This part meters the refrigerant of a water chiller: it must pass 5.6 g/s of R-134a, condensed at 45 °C and cooled 5 K further, into an evaporator that boils at 5 °C. It starts in a drier's forward-facing socket, 2.58 mm in bore and 10 mm deep, behind which the drier widens over 8.5 mm, and ends in an upward-facing bush, 2.6 mm in bore and 9 mm long, whose mouth lies 230 mm forward of the drier's mouth, 330 mm above it and 51 mm nearer the machine's middle. Measured from the drier's mouth, the case side is 12 mm outward, the roof 362 mm up, and the upright axis of a 96 mm compressor, which rocks on rubber mounts, 71 mm inward and 9 mm forward; the circuit is rated at 25 bar, and 3,000 are needed a year.

A long narrow tube can meter the flow without a valve or any moving part. I chose soft copper, 2.5 mm outside and 1.2 mm in bore, because it brazes to its neighbours and its ends can be bent into place by hand. A length of 1.25 m is my estimate for 5.6 g/s, to be tested and trimmed on the first unit.

The route between drier and bush uses only about 0.62 m. The rest is wound into five turns of 20 mm radius: 5 × 2π × 20 = 628 mm. At 2.8 mm pitch the turns make a stack 16.5 mm wide, which fits the 35 mm between compressor and case side and stays over 8 mm from the rocking shell. The other bends have a radius of 8 mm.

The tube goes 15 mm into the drier and ends 5 mm past the socket. Only 8 mm in, it would end 2 mm short of the socket's inner end, where brazing alloy can close its bore. At the other end it runs 6 mm past the bush, so that brazing alloy drawn through the joint does not reach the small bore.

The model, in CadQuery:

```python
"""Capillary, in the machine's axes: x outward from its middle, y forward, z up. The drier's mouth is at (131, 200.1, 37.75)."""

from math import hypot, radians, sin
import cadquery as cq

TANK_Y = 375
SOCKET = 6
TUBE_PITCH = 25
ROWS = 3
TUBES = 12
ROW_PITCH = TUBE_PITCH * sin(radians(60))
FIN_Y = 58
FIN_Z = 19
ELBOW_X = 131
ELBOW_LEG = 32
DRIER_L = 62
DRIER_IN = 15  # 5 mm past the drier's socket, clear of the brazing alloy
LINE_Z = 387
COIL_R = 80
COIL_BEND = 40
COIL_LEAD = 15
RISER_TOP = 365
CAPILLARY_D, CAPILLARY_BORE, LOOP_R, LOOP_PITCH, LOOP_TURNS, LOOP_AT = 2.5, 1.2, 20, 2.8, 5, (219, 140)
BEND_R = 8
RISERS = [(s * COIL_R, TANK_Y + COIL_LEAD + COIL_BEND) for s in (1, -1)]
PASSES = [(FIN_Y + (row + 0.5) * ROW_PITCH, FIN_Z + TUBE_PITCH * (k + 0.25 if row % 2 else TUBES - k - 0.25))
          for row in range(ROWS) for k in range(TUBES)]
DRIER_Y = PASSES[-1][0] + ELBOW_LEG - SOCKET


def coil(start, centre, axis, pitch, turns):
    """A helix from start round the axis through centre, advancing along it."""
    arm = cq.Vector(*start) - cq.Vector(*centre)
    plane = cq.Plane(origin=centre, xDir=arm, normal=axis)
    return cq.Wire.makeHelix(pitch, pitch * turns, arm.Length).moved(plane.location)


def capillary_path():
    (y, z), x, low = LOOP_AT, ELBOW_X - LOOP_PITCH * LOOP_TURNS, PASSES[-1][1]
    inlet = (
        cq.Workplane("YZ", origin=(ELBOW_X, 0, 0))
        .moveTo(DRIER_Y + DRIER_L - DRIER_IN, low)
        .lineTo(y - BEND_R, low)
        .tangentArcPoint((BEND_R, BEND_R))
        .lineTo(y, z)
        .wire()
        .val()
    )
    loop = coil((ELBOW_X, y, z), (ELBOW_X, y + LOOP_R, z), (-1, 0, 0), LOOP_PITCH, LOOP_TURNS)

    # upright plane from the loop's end to the riser
    dx, dy = RISERS[0][0] - x, RISERS[0][1] - y
    span = hypot(dx, dy)
    outlet = (
        cq.Workplane(cq.Plane(origin=(x, y, 0), xDir=(dx, dy, 0), normal=(dy, -dx, 0)))
        .moveTo(0, z)
        .lineTo(0, LINE_Z - BEND_R)
        .tangentArcPoint((BEND_R, BEND_R))
        .lineTo(span - BEND_R, LINE_Z)
        .tangentArcPoint((BEND_R, -BEND_R))
        .lineTo(span, RISER_TOP - 2 * SOCKET)
        .wire()
        .val()
    )
    return cq.Wire.assembleEdges([*inlet.Edges(), *loop.Edges(), *outlet.Edges()])


path = capillary_path()
d = CAPILLARY_D
bore = CAPILLARY_BORE

result = (
    cq.Workplane("ZX", origin=(ELBOW_X, DRIER_Y + DRIER_L - DRIER_IN, PASSES[-1][1]))
    .circle(d / 2)
    .circle(bore / 2)
    .sweep(path, transition="transformed")
)
```
